Two hundred a year are needed of a part that fixes a planetary gearhead in its carrier tube and supports the tube's nose in a ball bearing. Distances run forward from the gearhead's front face. That face has a 32 mm pilot, 3 mm high, and four M5 threads on a 40 mm circle. The tube has a 52.1 mm bore, ends at 9 mm, and has four radial M3 holes at 4.5 mm. The bearing, 30 x 42 x 7 mm, sits from 16.5 to 23.5 mm. A 22 mm hub turns on the axis and widens to 29 mm from 25.5 mm on. Outside is a turning drum of 57 mm bore, which the bearing's housing, turning with it, fills from 12.5 mm on. Torque peaks at 13.4 N m. Air must get past the bearing when the drum is leak-tested.

Gearhead, tube and bearing must share one axis, so the part is turned: pilot bore and tube spigot in one chucking, then the nose held on that spigot. Aluminium 6061 is strong enough, since each M5 screw sees only 13.4 / (4 x 0.020) = 170 N and each M3 130 N.

The spigot is 52.04 mm for the tube, with a 55.6 mm shoulder that stops the tube's end and still clears the drum. The nose is turned to 29.97 mm for the bearing and ends at 24.5 mm, 1 mm short of the wider hub. Its 25 mm bore passes the 22 mm hub.

The M5 heads have to sit beside the nose. Their 9 mm counterbores miss it by 0.5 mm and leave 5.7 mm of flange under the heads. A 3 mm radial hole behind the bearing lets test air through.

The model, in build123d:

```python
"""Gearhead flange. The gearhead's front face lies at z = 52, and forward is -z."""

from build123d import *

PITCH = {2: 0.4, 2.5: 0.45, 3: 0.5, 4: 0.7, 5: 0.8, 6: 1}
CLEARANCE = {2: 2.4, 2.5: 2.9, 3: 3.4, 4: 4.5, 5: 5.5, 6: 6.6}
CAP_HEAD = {2: 3.8, 2.5: 4.5, 3: 5.5, 4: 7, 5: 8.5, 6: 10}  # ISO 4762
CARRIER_D = 56
CARRIER_FROM = 43
CARRIER_SCREW_Z = 47.5
FLANGE_R = 26.02
NOSE_BEARING_Z = 28.5
NOSE_JOURNAL_R = 14.987
NOSE_VENT_Z = 38
NOSE_VENT_D = 3
GEARHEAD_Z = 52
GEARHEAD_PCD = 40
GEAR_FLANGE_OUTSIDE = [(NOSE_JOURNAL_R - 0.8, NOSE_BEARING_Z - 1), (NOSE_JOURNAL_R, NOSE_BEARING_Z), (NOSE_JOURNAL_R, 41), (27.8, 41), (27.8, CARRIER_FROM),
                       (FLANGE_R, CARRIER_FROM), (FLANGE_R, 51), (FLANGE_R - 0.5, GEARHEAD_Z)]
GEAR_FLANGE_INSIDE = [(12.5, NOSE_BEARING_Z - 1), (12.5, 48.5), (16.02, 48.5), (16.02, 51.7), (16.32, GEARHEAD_Z)]  # 32 mm gearhead pilot
RADIAL_DEPTH = 6.4
DOWN = (Align.CENTER, Align.CENTER, Align.MAX)
CUT = Mode.SUBTRACT


def radial(r, z, count=4, start=0):
    return [Rot(0, 0, start + k * 360 / count) * Pos(r, 0, z) * Rot(0, 90, 0) for k in range(count)]


def polar(r, z, count, start=0):
    return [Rot(0, 0, start + k * 360 / count) * Pos(r, 0, z) for k in range(count)]


def on(frames, places):
    return [frame * place for frame in frames for place in places]


def under(places):
    return on(places, [Rot(180, 0, 0)])


def lifted(places, z):
    return on(places, [Pos(0, 0, z)])


def outline(points, rounds=()):
    """A polygon; rounds lists (corner, radius)."""
    with BuildSketch() as sketch:
        with BuildLine():
            Polyline(*points, close=True)
        make_face()
        for corner, radius in rounds:
            fillet(sketch.vertices().sort_by_distance((*corner, 0))[0], radius)
    return sketch.sketch


def section(outside, inside=None):
    """The half section of a turned piece, from (radius, z) lists."""
    return Plane.XZ * outline([*outside, *reversed(inside or [(0, outside[0][1]), (0, outside[-1][1])])])


def drilled(places, d, depth):
    with Locations(*places):
        Cylinder(d / 2, depth, align=DOWN, mode=CUT)


def tapped(places, d, screw_depth):
    """A blind thread that runs 1.5 pitches past the screw, in a hole that runs as far past the tap."""
    run_out = 1.5 * PITCH[d] + 0.05
    drilled(places, d, screw_depth + run_out)
    drilled(places, d - PITCH[d], screw_depth + 2 * run_out)


def counterbored(seats, d, depth, above):
    drilled(seats, CLEARANCE[d], depth)
    drilled(lifted(seats, above), CAP_HEAD[d] + 0.5, above)


CARRIER_HOLES, GEAR_FLANGE_THREADS = (radial(r, CARRIER_SCREW_Z) for r in (CARRIER_D / 2, FLANGE_R))
NOSE_VENT = radial(NOSE_JOURNAL_R, NOSE_VENT_Z, 1)
GEARHEAD_SCREWS = under(polar(GEARHEAD_PCD / 2, GEARHEAD_Z - 5.7, 4, 45))

with BuildPart() as part:
    revolve(section(GEAR_FLANGE_OUTSIDE, GEAR_FLANGE_INSIDE), Axis.Z)
    counterbored(GEARHEAD_SCREWS, 5, 6, 6)
    tapped(GEAR_FLANGE_THREADS, 3, RADIAL_DEPTH)
    drilled(NOSE_VENT, NOSE_VENT_D, 4)  # lets the test air past the bearing

result = part.part
```
